A small toy astronaut needs a backpack that holds three LR44 cells and a 20 × 4 mm speaker, and by which a child can carry the 70 g toy or tug it with 50 N; 200,000 are needed a year. From a datum midway between its two 2 mm screws, 18 mm apart on the torso's flat back, the torso is open 12 mm wide from 16 mm below to 3 mm above, then at least 20.8 mm wide up to a ceiling that is 17.8 mm up at the back face and falls forward at 36°. It also takes two 0.15 mm spring contacts with 13.7 mm wings, 7.2 mm feet and solder tabs, an M2 nut 1.3 mm below the datum, and a door 20.6 mm wide and 1.4 mm thick, from 4.8 mm below to 17.4 mm above, with two 4 mm tabs at its top, 9 mm apart, and a captive M2 screw in line with the nut, in a 6.2 mm boss that stands 1.4 mm high on its inner face.

White ABS, injection moulded with nominal 1.5 mm walls, makes box, speaker seat and handle in one piece.

The cells lie across in a 12 mm trough, 18.2 mm long. It reaches 4.3 mm into the torso's opening, which keeps the pack shallow. Grooves 0.4 mm wide at its ends take the contacts' wings, and slots through the bottom let their tabs out for soldering. A 10 mm notch goes 1.6 mm deeper than the cells' axis, so a nail gets under the middle cell.

The speaker sits in a ring below, behind five slots 1.3 mm wide. Its rim also closes the nut's pocket, so the nut can't fall out.

The door lies flush in a recess, with its tabs behind two lips. The pack's own screws are sunk under its side edges. Plus and minus signs lie under the door too.

A 50 N pull backward at the handle, about 53 mm above the lower edge, loads the screws 27 mm above that edge with 50 × 53 / 27 ≈ 98 N, or 49 N each.

CAD program (CadQuery, mm):

```python
"""Backpack. The origin is on the floor under the toy's hips: x runs to the toy's left, y backward, z up. The brief's datum is at (0, 10.5, 97.8)."""

import cadquery as cq
from math import cos, hypot, pi, radians, sin, sqrt, tan

WALL = 1.5
DRAFT = 1.2  # degrees
SLOPE = tan(radians(DRAFT))
CLEAR_D = 2.2
WELL_D, WELL_FLOOR = 4.2, 1
TOWER_D = WELL_D + 2
PACK_Y = 10.5  # where it meets the rear shell
PACK = ((8.4, 71), (9.2, 78), (12.4, 86), (13, 92), (13, 116), (9.6, 126.6))  # x, z
PACK_TIERS = ((60, 100, 15.4, 0.15), (92.5, 118, 20.6, 0), (116.8, 140, 23, 0.3))  # speaker box, cell box and handle: from z, to z, to y, set in by
PACK_LEAN = ((PACK_Y, 117.4), (15, 118.5), (26, 134.5))  # its top and the front of the handle: y, z
HANDLE_BACK = ((18.8, 116), (24, 123.6), (30, 123.6), (30, 116))  # what is cut from behind the handle
PACK_CORNER_R, PACK_EDGE_R = 3, 1.4
HANDLE_WINDOW = ((8.5, 118.6), (7, 122.7))  # x, z
PACK_SCREWS = ((-9, 97.8), (9, 97.8))
SPEAKER_Z, SPEAKER_Y = 87.7, 13.4
SPEAKER_D = 20
SPEAKER_RIM = 1.6
PACK_ROOF = 116.5
GRILLE_Z, GRILLE_W, GRILLE_PITCH, GRILLE_SLOTS = 80.9, 1.3, 2.5, (8, 13, 15, 15, 14)
BAY_Y, BAY_Z, BAY_D, BAY_L, BAY_WALL, BAY_RELIEF_Y = 13.2, 108.3, 12, 18.2, 1, 9.4
BAY_FRONT = BAY_Y - BAY_D / 2 - BAY_WALL - 0.1
NOTCH_W, NOTCH_Z, NOTCH_Y = 10, 99.7, 11.6  # lets a nail under the cells' axis, to lever the middle one out
DOOR_Y, DOOR_T, DOOR_W, DOOR_Z = 19.2, 1.4, 20.6, (93, 115.2)
DOOR_TAB_X = 4.5
DOOR_TAB_W = 4
DOOR_SCREW_Z = 96.5
NUT_AF = 4
NUT_SEAT = 15.7
DOOR_BOSS_D = 6.2
DOOR_BOSS_Y = 17.8
TRAY = ((3.4, 94), (10.2, 94), (10.2, 100.3), (3.4, 100.3))  # cored out under the door
POLE_X, POLE_L, POLE_W = 5.3, 2.2, 0.6  # polarity marks in the trays
CONTACT_W = 7.2
WING_SPAN = 13.7
WING_Y = -1.5
CONTACT_SLOT = 0.4
CONTACT_PLAY = 0.3


def behind(y):
    """All that lies behind y."""
    return cq.Workplane("XZ", origin=(0, y + 80, 0)).rect(300, 300).extrude(80)


def inset(outline, by):
    """The outline with each edge moved inward."""
    turn = 1 if sum(a[0] * b[1] - a[1] * b[0] for a, b in zip(outline, (*outline[1:], outline[0]))) > 0 else -1
    out = []
    for k, (u, v) in enumerate(outline):
        (a, b), (c, d) = (((p[1] - q[1]) / hypot(p[0] - q[0], p[1] - q[1]), (q[0] - p[0]) / hypot(p[0] - q[0], p[1] - q[1]))
                          for p, q in ((outline[k - 1], outline[k]), (outline[k], outline[(k + 1) % len(outline)])))
        reach = turn * by / (1 + a * c + b * d)
        out.append((u + (a + c) * reach, v + (b + d) * reach))
    return out


def block(outline, low, high, slope=SLOPE):
    """A drafted extrusion along y of the outline (x, z), which lies at low."""
    a = [(x, low, z) for x, z in outline]
    b = [(x, high, z) for x, z in inset(outline, slope * abs(high - low))]
    walls = [(a[k - 1], a[k], b[k], b[k - 1]) for k in range(len(outline))]
    faces = [cq.Face.makeFromWires(cq.Wire.makePolygon(corners, close=True)) for corners in (a, *walls, b)]
    return cq.Workplane(obj=cq.Solid.makeSolid(cq.Shell.makeShell(faces)))


def rounded(points, radius, corners=None):
    return cq.Sketch().polygon([*points, points[0]]).vertices(corners).fillet(radius)


def rounded_block(outline, radius, low, high, draft, corners=None):
    """A drafted extrusion along y of the outline (x, z) with rounded corners."""
    by = abs(high - low) * tan(radians(draft))
    return (
        cq.Workplane("XZ", origin=(0, low, 0))
        .placeSketch(
            rounded(outline, radius, corners),
            rounded(inset(outline, by), radius - by, corners).moved(cq.Location((0, 0, low - high))),
        )
        .loft()
    )


def cone(at, low, high, d, slope=SLOPE):
    """A round boss or core pin, d across at low, that tapers toward high."""
    length = high - low
    return cq.Workplane(obj=cq.Solid.makeCone(d / 2, d / 2 - slope * length, length, cq.Vector(at[0], low, at[1]), cq.Vector(0, 1, 0)))


def turned(at, y, profile):
    """A profile (radius, height) revolved about an axis along y."""
    return cq.Workplane("XY", origin=(at[0], y, at[1])).polyline(profile).close().revolve(360, (0, 0, 0), (0, 1, 0))


def flipped(points):
    return tuple((-p[0], *p[1:]) for p in points)


def whole(points):
    """A symmetric outline from its left half."""
    return (*points, *flipped([p for p in points if p[0]])[::-1])


def box_outline(u0, u1, v0, v1):
    return (u0, v0), (u1, v0), (u1, v1), (u0, v1)


def well(at, seat):
    """The sunk seat of a screw's head, and its clearance hole."""
    return turned(at, seat, ((0, -WELL_FLOOR - 0.1), (CLEAR_D / 2, -WELL_FLOOR - 0.1), (CLEAR_D / 2, 0), (WELL_D / 2, 0), (WELL_D / 2 + 0.012 * 12, 12), (0, 12)))


def tower(at, start):
    """The sleeve round a well."""
    return cone(at, start, start + 20, TOWER_D + 0.2, slope=-0.012)


def profile(points, half=30):
    """An outline (y, z) carried right across the robot."""
    return cq.Workplane("YZ", origin=(-half, 0, 0)).polyline(points).close().extrude(2 * half)


def pack_block(less, low, high, draft):
    """The backpack's outline, set in by less and drawn back from low to high."""
    return rounded_block(inset(whole(PACK), less), PACK_CORNER_R - less / 2, low, high, draft)


def both(outlines):
    return [*outlines, *map(flipped, outlines)]


def trough(d, half, rear):
    """A round-bottomed trough along x that is open toward the back."""
    spread = (rear - BAY_Y) * SLOPE
    return (
        cq.Workplane("YZ", origin=(-half - 1, 0, 0))
        .moveTo(BAY_Y, BAY_Z - d / 2)
        .threePointArc((BAY_Y - d / 2, BAY_Z), (BAY_Y, BAY_Z + d / 2))
        .lineTo(rear, BAY_Z + d / 2 + spread)
        .lineTo(rear, BAY_Z - d / 2 - spread)
        .close()
        .extrude(2 * (half + 1))
        .intersect(block(box_outline(-half, half, BAY_Z - d, BAY_Z + d), BAY_FRONT, rear + 0.1, slope=-0.01))
    )


def door_outline(more=0.0, drop=0.0):
    return box_outline(-DOOR_W / 2 - more, DOOR_W / 2 + more, DOOR_Z[0] - drop, DOOR_Z[1] + more)


def pack_tier(low, high, rear, less):
    """The backpack's outline between two heights, drawn back to rear and rounded there."""
    return (
        pack_block(less, PACK_Y, rear, 1.5 * DRAFT)
        .intersect(block(box_outline(-20, 20, low, high), PACK_Y - 1, rear + 1, slope=0.03))
        .faces(">Y").edges().fillet(PACK_EDGE_R)
    )


def before_pack():
    """All that lies in front of the backpack."""
    return profile(((PACK_Y, 40), *PACK_LEAN, (PACK_LEAN[-1][0], 150), (-20, 150), (-20, 40)))


def pack_room():
    """The hollow: shallow behind the speaker, deep round the bay."""
    return (
        pack_block(WALL, PACK_Y - 0.1, DOOR_Y - WALL, DRAFT)
        .intersect(block(box_outline(-20, 20, 60, PACK_ROOF), PACK_Y - 2, DOOR_Y, slope=0.01))
        .cut(block(box_outline(-20, 20, 50, TRAY[-1][1] + WALL), DOOR_Y, PACK_TIERS[0][2] - WALL))
    )


def tab_slots(floor=BAY_Z + BAY_D / 2 - 0.3):
    """Ways from the front to the lips that hold the door's tabs."""
    outline = box_outline(DOOR_TAB_X - DOOR_TAB_W / 2 - 0.4, DOOR_TAB_X + DOOR_TAB_W / 2 + 0.4, floor, PACK_ROOF)
    return [block(shape, PACK_Y - 2, DOOR_Y + 0.2, slope=0.01) for shape in both([outline])]


def bay_reliefs():
    """Under those ways the bay's wall ends at full thickness, not in a feather edge."""
    return [slot.intersect(behind(BAY_RELIEF_Y)) for slot in tab_slots(BAY_Z)]


def nut_pocket():
    r = (NUT_AF + 0.1) / sqrt(3)
    return block([(r * cos(k * pi / 3), DOOR_SCREW_Z + r * sin(k * pi / 3)) for k in range(6)], NUT_SEAT, PACK_Y, slope=-0.01)


def pry_notch(more=0.0):
    return block(box_outline(-NOTCH_W / 2 - more, NOTCH_W / 2 + more, NOTCH_Z - more, BAY_Z), NOTCH_Y - more, DOOR_Y + 0.1, slope=-0.012)


def contact_slots(span, floor, more=0.0):
    """A slot across each end of the bay, down to floor: wide ones for the contacts' wings, narrow ones through the bottom for their feet and tabs."""
    half = (span + CONTACT_PLAY) / 2 + more
    outline = box_outline(BAY_L / 2 - CONTACT_SLOT - more, BAY_L / 2 + more, BAY_Z - half, BAY_Z + half)
    return [block(shape, BAY_FRONT, DOOR_Y + 0.1, slope=-0.01).intersect(behind(floor - more)) for shape in both([outline])]


def cut_all(body, tools):
    for tool in tools:
        body = body.cut(tool)
    return body


rear, grille_y = PACK_TIERS[-1][2], PACK_TIERS[0][2]
r, wing_y = SPEAKER_D / 2, BAY_Y + WING_Y
bay = trough(BAY_D + 2 * BAY_WALL, BAY_L / 2 + BAY_WALL, DOOR_Y - 1)

hollow = cut_all(pack_room(), [tower(at, PACK_Y) for at in PACK_SCREWS])
hollow = hollow.cut(turned((0, SPEAKER_Z), SPEAKER_Y, ((r - SPEAKER_RIM, 2), (r - SPEAKER_RIM, 0), (r + 0.2, 0), (r + 0.22, -1), (r + 0.5, -1.4), (r + 1.25, -1.4), (r + 1.3, 2))))
hollow = cut_all(hollow, [pry_notch(BAY_WALL), *contact_slots(WING_SPAN + 0.4, wing_y, BAY_WALL)])

pack = pack_tier(*PACK_TIERS[-1]).cut(profile(HANDLE_BACK))
for tier in PACK_TIERS[:-1]:
    pack = pack.union(pack_tier(*tier))
pack = pack.cut(before_pack())
pack = pack.cut(rounded_block(whole(HANDLE_WINDOW), 1.6, rear + 1, PACK_Y, DRAFT, corners=">Y"))  # window of the handle

pack = pack.cut(hollow).union(bay).cut(trough(BAY_D, BAY_L / 2, rear))
pack = pack.cut(block(door_outline(0.25, 3), DOOR_Y + DOOR_T + 0.3, DOOR_Y))
half = DOOR_BOSS_D / 2 + 0.5
pack = pack.cut(block(box_outline(-half, half, DOOR_Z[0] - 3, DOOR_SCREW_Z + half), DOOR_Y + 0.1, DOOR_BOSS_Y))
pack = cut_all(pack, [block(tray, DOOR_Y + 0.1, grille_y) for tray in both([TRAY])])
pack = cut_all(pack, [pry_notch(), *tab_slots(), *contact_slots(WING_SPAN, wing_y)])
pack = cut_all(pack, bay_reliefs() + contact_slots(CONTACT_W, BAY_FRONT))
pack = cut_all(pack, [well(at, PACK_Y + WELL_FLOOR) for at in PACK_SCREWS])
pack = pack.cut(nut_pocket())
pack = pack.cut(cone((0, DOOR_SCREW_Z), NUT_SEAT - 0.1, DOOR_BOSS_Y + 0.1, CLEAR_D + 0.1, slope=-0.25))  # the screw's tip swings out of it

# grille
for k, length in enumerate(GRILLE_SLOTS):
    pack = pack.cut(
        cq.Workplane("XZ", origin=(0, grille_y + 0.1, GRILLE_Z + k * GRILLE_PITCH))
        .slot2D(length, GRILLE_W)
        .extrude(WALL + 0.2)
    )

# plus and minus
pack = pack.cut(
    cq.Workplane("XZ", origin=(0, grille_y, DOOR_SCREW_Z))
    .pushPoints([(-POLE_X, 0), (POLE_X, 0)])
    .rect(POLE_L, POLE_W)
    .extrude(0.2)
    .pushPoints([(-POLE_X, 0)])
    .rect(POLE_W, POLE_L)
    .extrude(0.2)
)

result = pack
```
